Upright shaft between a gear motor and a drone's spreading disc. Datum: ground level, z up along the axis.

- Motor shaft: 8 mm with a 0.5 mm flat, reaching down from the motor to z 240. The motor's underside is at z 265.5.
- Bearing: 10 × 26 × 8 mm, from z 104 to 112, its inner ring 15.1 mm across. It must slide off downward by hand.
- A plastic hood presses onto a 16 mm diameter from z 124 to 130.
- Disc: its hub stands on a floor at z 35 and has an 8 mm square socket 14 mm deep. An M5 screw comes up through the floor.
- 1,200 rpm; 2.4 N·m lasting, 5 N·m peak.
- Runs among fertiliser granules.
- Yearly need: 3,000.

Fertiliser decides the material, stainless steel 303, which also turns freely. The hood's 16 mm is the largest diameter, so the upper shaft keeps it right up to z 258, short of the motor. An 8 mm bore, 20 mm deep, takes the motor's shaft. The 4 mm of wall left round it holds five turns of an M5 set screw that bears on the flat.

Below z 112 the shaft drops to 10 mm for the bearing. The shoulder there is 13 mm across, so it touches only the inner ring. Everything below the shoulder is turned to 9.98 to 9.99 mm, and drawn at 9.985 mm, so that the bearing slides off by hand: a bearing's bore may be as small as 9.992 mm, and would bind by 0.008 mm on a shaft of 10.00 mm. At 5 N·m the weakest section, the square at the lower end, sees 5,000 / (0.208 × 8³) = 47 MPa, and a little more for the thread inside it.

The last 15 mm are milled to an 8 mm square for the disc. Its corners stay within the 10 mm diameter, so the bearing passes over them. An M5 thread in the end holds the disc up. The shaft is turned in two chuckings, and only the square and the set screw's hole are extra work.

The part in FreeCAD (millimetres):

```python
"""Disc shaft."""

import FreeCAD as App
import Part
from FreeCAD import Vector

X = Vector(1, 0, 0)
Z = Vector(0, 0, 1)
PITCH = {3: 0.5, 4: 0.7, 5: 0.8, 6: 1.0, 8: 1.25}
WALL = 3
DISC_Z = 32
DISC_HUB = 14
SHAFT_D = 10
SHAFT_SEAT_D = 9.985  # turned to 9.98-9.99, so that the bearing slides off by hand
SHAFT_SQUARE = 8
SHAFT_HEAD_D = 16
SHAFT_TOP = 258
BEARING_Z = 104


def spun(profile):
    """A profile of (radius, height) revolved about z."""
    points = [Vector(r, 0, z) for r, z in profile]
    return Part.Face(Part.makePolygon([*points, points[0]])).revolve(Vector(0, 0, 0), Z, 360)


def drill(shape, bores):
    """Threads are drawn at their major diameter; under a blind one the tap drill runs on."""
    holes = []
    for at, along, d, depth, kind in bores:
        holes.append(Part.makeCylinder(d / 2, depth, at, along))
        if kind == "blind tap":
            holes.append(Part.makeCylinder(round(d - PITCH[d], 1) / 2, depth + 3 * PITCH[d], at, along))
    for hole in holes:
        shape = shape.cut(hole)
    return shape


SHAFT_END = DISC_Z + WALL
SHAFT_PROFILE = [
    (SHAFT_SEAT_D / 2 - 0.5, SHAFT_END),
    (SHAFT_SEAT_D / 2, SHAFT_END + 0.5),
    (SHAFT_SEAT_D / 2, BEARING_Z + 8),
    (6.5, BEARING_Z + 8),
    (SHAFT_HEAD_D / 2, BEARING_Z + 11),
    (SHAFT_HEAD_D / 2, SHAFT_TOP),
]
SHAFT_HOLES = [
    (Vector(0, 0, SHAFT_END), Z, 5, 10, "blind tap"),
    (Vector(0, 0, SHAFT_TOP), -Z, 8, 20, "ream"),
    (Vector(SHAFT_HEAD_D / 2, 0, SHAFT_TOP - 9), -X, 5, 6, "tap"),
]

shaft = spun([(0, SHAFT_TOP), (0, SHAFT_END), *SHAFT_PROFILE])

# the square that drives the disc
around = Part.makeCylinder(SHAFT_D, DISC_HUB + 1, Vector(0, 0, SHAFT_END))
square = Part.makeBox(SHAFT_SQUARE, SHAFT_SQUARE, DISC_HUB + 1, Vector(-SHAFT_SQUARE / 2, -SHAFT_SQUARE / 2, SHAFT_END))
shaft = shaft.cut(around.cut(square))

shaft = drill(shaft, SHAFT_HOLES)

result = shaft.removeSplitter()
Part.show(result)
```
